A tackle tray has long rows that the angler splits up with loose cross walls. Design that wall: one shape for every place, 3,200,000 a year.

Heights are from the row's floor, widths from its centreline. The row is 40.3 mm wide at its rim, 34.1 mm up. Its sides lean in 1° downward and meet the floor in a 10 mm radius. Both sides carry facing upright ribs, 6.25 mm apart and 1.3 proud. A rib is 1.2 wide at 29.7 mm up and widens 0.6° a side downward; above that it tapers to a point at 32.2. The shut lid lies 34.3 mm up at its lowest.

Fingers push the wall in and pull it out, with no tools. It must not fall out when the open tray is tipped, and neighbouring ribs may both be in use. Tackle leans on it with about 4 N when the case stands on end. Hooks must not slip past, and the tackle should show through. Expect salt water, oily lures and -10 to 50 °C.

At 3.2 million a year the piece must be quick to mould: a thin plate in clear polypropylene, which also resists the lures and lets the ends spring. It is injection moulded flat, eight at a time, parted in the middle of the plate, with slides forming the ends.

The plate is 1.2 mm thick. Under 4 N spread over 40 mm it sees 4 x 40 / 8 / 8.2 = 2.4 MPa. It is 34.0 mm high, 0.3 mm below the lid, and follows the row's section with 0.1 mm of play.

Each end is a fork over one rib, 5.3 mm wide, so forks on neighbouring ribs clear each other by 0.95 mm. The slot is 0.2 mm wider than the rib and widens downward with it, so the grip eases as it is lifted. A pad on each prong pinches the rib by 0.12 mm. The slot is about 5 mm deep, far more than the rib needs, to give the prongs length to bend. A funnel at the bottom finds the rib's point.

The part in CadQuery (millimetres):

```python
"""Divider. Heights here start 2.3 mm below the row's floor, which is at z = FLOOR."""

import cadquery as cq
from math import radians, tan

WALL = 1.5
DRAFT = 1
RIM = 36.4
FOOT = 0.8
FLOOR = FOOT + WALL
ROW_PITCH = 41.5
PARTITION = 1.2
ROW_R = 10
ROW = ROW_PITCH - PARTITION
RIB_TOP = 34.5
RIB_POINT = 2.5
RIB_W = 1.2
RIB_DRAFT = 0.6
PLATE, FORK_W, FORK_ROOT, FORK_L, FORK_R = 1.2, 5.3, 3.4, 5.6, 2
FORK_PLAY, FORK_DEEP, GROOVE_ROOT_R, PAD_Z, PAD_L, PINCH = 0.1, 5.2, 0.4, 16, 5, 0.12
FUNNEL_W, FUNNEL_Z, FUNNEL_DEEP = 4.4, 13, 1.7


def lean(height, angle=DRAFT):
    return height * tan(radians(angle))


def row_section(grow):
    """The section of one row, grown all round."""
    half, low = ROW / 2 + grow, FLOOR - grow
    foot = half - lean(RIM - low)
    return (
        cq.Sketch()
        .polygon([(-foot, low), (foot, low), (half, RIM), (-half, RIM), (-foot, low)])
        .vertices("<Y")
        .fillet(ROW_R + grow)
    )


def rib_half(z):
    return RIB_W / 2 + lean(RIB_TOP - RIB_POINT - z, RIB_DRAFT)


def symmetric(right):
    """An outline from its right half, which is listed upward."""
    return [*right, *[(-x, y) for x, y in reversed(right)]]


def groove():
    """The room between the prongs of a fork. A pad on each pinches the rib, and a funnel at the bottom finds it."""
    play = [(rib_half(z) + FORK_PLAY, z) for z in (FLOOR, PAD_Z - PAD_L / 2, PAD_Z + PAD_L / 2, RIM + 1)]
    pad = [(rib_half(z) - PINCH, z) for z in (PAD_Z - PAD_L / 6, PAD_Z + PAD_L / 6)]
    front = play[:2] + pad + play[2:]
    back = [(x - lean(FORK_DEEP, DRAFT / 2), z) for x, z in front]
    mouth = (0, ROW / 2, 0)
    body = (
        cq.Workplane("XZ", origin=mouth)
        .polyline(symmetric(front))
        .close()
        .workplane(offset=FORK_DEEP)
        .polyline(symmetric(back))
        .close()
        .loft()
        .faces("<Y")
        .edges("not |X")
        .fillet(GROOVE_ROOT_R)
    )
    funnel = (
        cq.Workplane("XZ", origin=mouth)
        .polyline(symmetric([(FUNNEL_W / 2, FLOOR + 2), (RIB_W / 2, FUNNEL_Z)]))
        .close()
        .extrude(FUNNEL_DEEP + lean(RIM), taper=DRAFT)
    )
    return body.union(funnel)


def make_divider():
    # The forks are wider than the gap between two ribs, so a divider that is started there wedges half way
    neck = ROW / 2 - FORK_L
    side = [(PLATE / 2, neck - (FORK_ROOT - PLATE) / 2), (FORK_ROOT / 2, neck), (FORK_W / 2, ROW / 2)]
    plan = (
        cq.Workplane("XY")
        .polyline(symmetric([(x, -y) for x, y in reversed(side)] + side))
        .close()
        .extrude(RIM)
        .edges("|Z")
        .filter(lambda e: abs(e.Center().y) < neck + 0.1)
        .fillet(FORK_R)
    )
    row = (
        cq.Workplane("YZ", origin=(0, 0, -FORK_PLAY))
        .placeSketch(row_section(-FORK_PLAY))
        .extrude(FORK_W, both=True)
    )
    slot = groove()
    return plan.intersect(row).cut(slot).cut(slot.rotate((0, 0, 0), (0, 0, 1), 180))


result = make_divider()
```
